A patrol robot of 113 kg must not topple when shoved. At its nose and tail, a plastic skid behind the bumper catches it. This part carries one skid.

Measured outward from the wheel axle, and up from the floor:
- Chassis floor: underside at 187 mm.
- Castor channel: outer wall at 372 mm out, from 128 mm high up to the floor.
- Bumper beam: inner face at 450 mm out, lower edge at 86 mm high. Where the part meets it, the beam has a window 200 mm wide, from 102 to 142 mm high.
- Bumper: inner face at 504 mm out.
- The skid, 8 mm thick, lies flat against the part's side, with two M5 screws 28 mm apart at 57 mm high. At the tail they stand at 460 and 488 mm out, at the nose at 432 and 460.
- The skid's sole is 19 mm up. Stay above 35 mm.
- The whole weight, 1,100 N, may land on the skid's tip, 498 mm out.
- Steel chassis, indoors; 120 a year.

The load comes in beyond the bumper beam, and the nearest strong members are the floor, the channel wall and the beam. One flat plate on edge reaches all three, so I cut it by laser from 8 mm S235 and weld it in as a keel. On the beam the weld runs below and above the window.

Its toe passes under the beam with the top edge at 80 mm, 6 mm clear, and ends at 499 mm, short of the bumper. The toe is 35 mm deep. At the beam the load has a lever of 48 mm: 1,100 × 48 = 53 N m, or 32 MPa on 8 × 35.

The lower edge lies at 45 mm, well above the skid's sole. From there the inner edge slopes up to the foot of the channel wall.

Three tapped M5 holes at 432, 460 and 488 mm cover both skid positions, so nose and tail share one part. The plate's thickness gives ten turns of thread. Corners are rounded 5 mm, and the plate is tumbled before welding. I leave it solid, since weight this low steadies the robot.

The model, in build123d:

```python
"""End skid leg. A keel under the floor, from the castor channel to the bumper beam; its toe reaches out under the beam.

The plate is drawn lying flat: x runs outward from the wheel axle, y up from the floor, and z through the thickness.
AXLE_Y and BEAM_Y are places along the robot, measured from the middle of its mast."""

from build123d import *

AXLE_Y = -100
SILL_Z = 45
FLOOR_Z = 187
BEAM_Y = -553
BEAM_T = 3
CASTOR_HALF = 320
CASTOR_H = 128
CHANNEL_W = 104
LEG_T = 8
END_LEG_TOE = (499, 80)
END_SKID_L = 56
END_SKID_REACH = 502
END_SKID_PITCH = 28
END_SKID_SCREW_Z = 57


def rod(d, start, way, length):
    return Solid.make_cylinder(d / 2, length, Plane(start, z_dir=way))


def tube(d, z0, z1, x=0, y=0):
    return rod(d, (x, y, z0), (0, 0, 1), z1 - z0)


def drilled(points, d, z0, z1):
    """Holes along z, to be taken out of the piece that is being built."""
    return [tube(d, z0, z1, x, y) for x, y in points]


CUT = Mode.SUBTRACT


def plate(outline, t, holes=None):
    """Flat stock with its holes, which are listed by diameter or thread size."""
    with BuildPart() as part:
        extrude(outline, t)
        for d, points in (holes or {}).items():
            add(drilled(points, d, 0, t), mode=CUT)
    return part.part


END_LEG_HOLES = [(END_SKID_REACH - END_SKID_L / 2 + k * END_SKID_PITCH, END_SKID_SCREW_Z) for k in (-1.5, -0.5, 0.5)]

wall, beam, heel = CASTOR_HALF + CHANNEL_W / 2, AXLE_Y - BEAM_Y - BEAM_T, END_SKID_REACH - END_SKID_L - END_SKID_PITCH
toe, instep = END_LEG_TOE
with BuildSketch() as outline:
    Polygon((wall, FLOOR_Z), (wall, CASTOR_H), (heel, SILL_Z), (toe, SILL_Z), (toe, instep), (beam, instep), (beam, FLOOR_Z), align=None)
    fillet(outline.vertices(), 5)

result = plate(outline.sketch, LEG_T, {5: END_LEG_HOLES})
```
